A boat's thruster motor runs flooded, with no shaft seal. Its shaft turns in two of these bearings, one at each end of a plastic tube.

- Shaft: stainless steel, 7.9 mm running diameter, 3,400 rpm in both directions.
- Seat: a reamed 12 mm bore; the bearing is pressed in and must not turn or creep.
- A polished steel face, 20 mm across, runs against the outer end. It brings the propeller's thrust: 50 N steady, up to 100 N in a burst from rest.
- From the tube's end to that steel face there is 3 mm, apart from end float.
- Lubrication and cooling by the surrounding water only, fresh or salt, with some silt.
- Two motors a boat: 160 a year.

Water is the only lubricant, so the material must run wet against steel, and must neither rust nor swell much. Fabric-based phenolic laminate does that and turns cleanly from rod. At 160 a year a bar lathe is enough.

One piece takes both loads. The 8 mm long sleeve carries the shaft, with 0.1 mm of clearance before pressing. The 20 mm flange, 3 mm thick, takes the thrust. The sleeve is 12.08 mm outside, so it grips the 12 mm seat by 0.08 mm, and its end is tapered to start straight.

Two grooves, 2 mm wide and 1 mm deep, cross the thrust face at right angles. They feed it with water and give silt a way out. The face that remains is about 216 mm², so a 100 N burst gives 0.46 MPa and steady running half of that.

The part in CadQuery (millimetres):

```python
"""Bush."""

import cadquery as cq

BUSH_D = 12
BUSH_L = 8
BUSH_FLANGE = 3
THRUST_D = 20
WATERWAY = (2, 1)
SHAFT_D = 8
BOTTOM = (True, True, False)


def turned(*profile):
    """A solid of revolution about Z through (radius, height) corners."""
    return cq.Workplane("XZ").polyline(profile).close().revolve(360, (0, 0, 0), (0, 1, 0))


BUSH = [(BUSH_D / 2 - 0.4, BUSH_L), (BUSH_D / 2 + 0.04, BUSH_L - 1), (BUSH_D / 2 + 0.04, 0), (THRUST_D / 2, 0), (THRUST_D / 2, -BUSH_FLANGE)]

groove = cq.Workplane("XY", origin=(0, 0, -BUSH_FLANGE)).box(2 * THRUST_D, *WATERWAY, centered=BOTTOM)

bush = (
    turned((SHAFT_D / 2, BUSH_L), *BUSH, (SHAFT_D / 2, -BUSH_FLANGE))
    .cut(groove)  # grooves feed the thrust face with water
    .cut(groove.rotate((0, 0, 0), (0, 0, 1), 90))
)

result = bush
```
